- Closes one side of a 150 mm driven wheel with a motor inside, and carries the wheel on its bearing. It turns with the wheel, at up to 142 rpm.
- Distances are from the wheel's middle plane. Rim: side face at 17.5 mm, bore 92, six M4 threads on a 100 mm circle. The tyre begins at 126 mm diameter.
- Bearing: 6002, 32 mm outside, lying from 24.5 to 33.5 mm. Its inner ring slides on the fixed axle.
- A fixed 20 mm collar passes out through the middle. The fixed bracket's face is at 38 mm.
- The chassis floor lies 42.5 to 45 mm below the axle's centre. The wheel passes through a slot in it, whose long edges are 26 mm from the middle plane.
- Motor windings reach 15.5 mm, and a sensor board 16.7 mm, out to 80 mm diameter. A magnet ring fills the rim's bore up to 15 mm.
- Load: 350 N on the wheel, half on each cover.
- Dusty indoor floors, occasional wet.
- Needed: 2,400 a year.

At 2,400 a year a die-casting tool pays, where turning from 125 mm bar would make mostly chips. A380 casts well in 3 mm walls, with draft on the sides.

Three surfaces have to be true to each other and are turned afterwards: the joint face, a 91.96 mm spigot that enters the rim by 2 mm, and the bearing seat. The seat is 31.98 mm, a press fit, because the outer ring turns under a load of fixed direction. A shoulder outboard stops the ring.

The cover is low toward the rim and rises to a 70 mm boss round the bearing. Six ribs tie the bearing's housing to the boss, so its 175 N doesn't rest on the thin roof alone. The nose ends at 36.5 mm, 1.5 short of the bracket, and its 21 mm hole clears the collar by 0.5 mm all round. Screw heads sit in 10 mm recesses with 2.3 mm of metal beneath.

The part in CadQuery (millimetres):

```python
"""Wheel cover. A die casting with six ribs; spigot, joint face and bearing seat are turned. With `stock` on these faces, it is the raw casting."""

import math

import cadquery as cq

CLEAR = {3: 3.4, 4: 4.5, 5: 5.5, 6: 6.6}  # clearance holes by thread
RIM_BORE = 92
RIM_W = 35
COVER_D, COVER_EDGE, COVER_FACE, COVER_WALL, COVER_CIRCLE, COVER_SCREWS = 125, 21, 23, 3, 100, 6
BOSS_D, BOSS_FACE, NOSE_D, NOSE_FACE, NOSE_HOLE = 70, 34, 41, 36.5, 21
RECESS_D, SCREW_SEAT, SPIGOT_D, SPIGOT_H = 10, 19.8, RIM_BORE - 0.04, 2
BEARING_D = 32
BEARING_W = 9
BEARING_Z = 24.5
HOUSING_D = BEARING_D - 0.02


def outline(*corners):
    """A sketch through (x, y) or (x, y, radius)."""
    points = [c[:2] for c in corners]
    sketch = cq.Sketch().polygon(points + points[:1])
    for x, y, radius in (c for c in corners if len(c) == 3):
        sketch.vertices(cq.selectors.NearestToPointSelector((x, y, 0))).fillet(radius).reset()
    return sketch


def turned(*corners):
    """A solid about Z through (radius, z) or (radius, z, corner radius)."""
    return cq.Workplane("XZ").placeSketch(outline(*corners)).revolve(360, (0, 0, 0), (0, 1, 0))


stock = 0.0

joint, spigot, seat, boss = RIM_W / 2, SPIGOT_D / 2, HOUSING_D / 2, BOSS_D / 2
floor, roof, lip, mouth = BEARING_Z + BEARING_W, BOSS_FACE - COVER_WALL, joint - SPIGOT_H, BEARING_Z - 0.5
outside = [(NOSE_HOLE / 2 + 0.15, NOSE_FACE), (NOSE_D / 2 - 0.2, NOSE_FACE, 1), (NOSE_D / 2, BOSS_FACE, 0.8), (boss - 0.4, BOSS_FACE, 1.5), (boss, COVER_FACE, 1), (COVER_D / 2 - 7, COVER_FACE, 12), (COVER_D / 2 - 0.15, COVER_EDGE, 0.8), (COVER_D / 2, joint)]
pilot = [(COVER_D / 2, joint - stock), (spigot + stock + 0.1, joint - stock), (spigot + stock, lip)] if stock else [(spigot, joint), (spigot, lip + 0.4), (spigot - 0.4, lip)]
inside = [(spigot - 2.4, lip), (spigot - 2.8, COVER_FACE - COVER_WALL, 1), (boss - COVER_WALL, COVER_FACE - COVER_WALL, 2), (boss - COVER_WALL - 0.7, roof, 1), (seat + 3.5, roof, 1), (seat + 3, mouth)]
bearing = [(seat - stock / 2, mouth), (seat - 1.5 * stock, floor - stock), (seat - 2.4, floor - stock)] if stock else [(seat + 0.5, mouth), (seat, BEARING_Z), (seat, floor), (seat - 2.5, floor)]


def rib_root(edge):
    """Whether a rib meets the walls or the roof at this edge."""
    center = edge.Center()
    radius = math.hypot(center.x, center.y)
    angle = math.degrees(math.atan2(center.y, center.x)) % 60
    on_rib = abs(angle - 30) < 5 and seat + 2 < radius < boss - 2 and BEARING_Z < center.z < roof + 0.1
    # the long lower edges of the ribs stay sharp
    return on_rib and (center.z > BEARING_Z + 1.1 or edge.Length() < 3)


cover = turned(*outside, *pilot, *inside, *bearing, (seat - 2.7, floor + 0.7), (NOSE_HOLE / 2, floor + 0.7))

rib_l, rib_h = boss - seat - 4, roof - BEARING_Z
draft = rib_h * math.tan(math.radians(3))
rib = (
    cq.Workplane("XY")
    .rect(rib_l, 2)
    .workplane(offset=rib_h)
    .rect(rib_l + 2 * draft, 2 + 2 * draft)
    .loft()
)
ribs = (
    cq.Workplane("XY", origin=(0, 0, BEARING_Z + 1))
    .polarArray((seat + boss) / 2, 30, 360, COVER_SCREWS)
    .eachpoint(lambda loc: rib.val().moved(loc), True)
)
cover = cover.union(ribs)
cover = cover.edges().filter(rib_root).fillet(0.6)

screw = turned(
    (0, joint - stock - SCREW_SEAT),
    (CLEAR[4] / 2, joint - stock - SCREW_SEAT),
    (CLEAR[4] / 2 + 0.15, 0),
    (RECESS_D / 2 - 0.2, 0, 0.6),
    (RECESS_D / 2 + 0.1, 4),
    (0, 4),
)
screws = (
    cq.Workplane("XY", origin=(0, 0, SCREW_SEAT))
    .polarArray(COVER_CIRCLE / 2, 0, 360, COVER_SCREWS)
    .eachpoint(lambda loc: screw.val().moved(loc), True)
)

result = cover.cut(screws)
```
